Fuses, circuit boards and the steering motor under a robot's deck are reached through two openings, 244 mm wide, which one removable lid must cover. The datum is an M3 threaded post on the centreline behind them; it holds the lid's underside 2.8 mm above the deck. The openings lie 10 to 249 mm and 275 to 345 mm ahead of it. Other lids begin 13 mm behind and 363 mm ahead, and payload rails stand at ±153 mm. A soft gasket, 5 mm wide, runs round under the lid's edge. A hooked tongue 210 mm wide and three stiffening angles, all of 5052 aluminium, are welded beneath. People lean a hand on it, and light rain falls on it. 200 are made a year.

The lid is lifted often and has welded aluminium parts below, so it is 5052 too: the same alloy welds well and needs no joint between metals. At 274 × 369 × 2.28 mm it weighs about 0.6 kg; steel of that thickness would weigh 1.8 kg.

It is a flat laser-cut blank, powder-coated after welding. The angles give the stiffness against a leaning hand, so the sheet itself needs no folds.

It overlaps the openings by 15 mm at the sides and front and 19 mm at the rear, enough for the gasket to lie wholly on the deck. Gaps of 3 and 4 mm remain to the lids in front and behind.

The tongue holds the front edge, so one 3.4 mm hole for an M3 screw at the rear is enough. The rear corners are cut off by 8 mm, and all corners are rounded.

CAD program (FreeCAD, mm):

```python
"""Middle hatch. The front faces -y, z = 0 is the lid's underside, and the M3 post stands at x = 0, y = 183."""

import FreeCAD as App
import Part
from FreeCAD import Vector

HATCH_T = 2.28
CLEAR = {3: 3.4, 4: 4.5, 5: 5.5, 6: 6.6, 8: 9}
HATCH_X = 137
HATCHES = {"Front": (-323, -180, 32, 0), "Middle": (-177, 192, 0, 8), "Rear": (196, 340, 0, 0)}  # from, to, corner cut in front, behind
HATCH_SCREW = 9  # from the hatch's rear edge


def both_sides(half):
    return [*half, *[(-x, y) for x, y in half[::-1]]]


def hatch_outline(name):
    y0, y1, front, back = HATCHES[name]
    x = HATCH_X
    return both_sides(([(x - front, y0), (x, y0 + front)] if front else [(x, y0)]) + ([(x, y1 - back), (x - back, y1)] if back else [(x, y1)]))


name = "Middle"

points = [Vector(x, y, 0) for x, y in hatch_outline(name)]
p = Part.Face(Part.makePolygon([*points, points[0]])).extrude(Vector(0, 0, HATCH_T))
p = p.makeFillet(2, [e for e in p.Edges if e.BoundBox.ZLength > HATCH_T / 2])
p = p.cut(Part.makeCylinder(CLEAR[3] / 2, 6, Vector(0, HATCHES[name][1] - HATCH_SCREW, -3)))

result = p
Part.show(result)
```
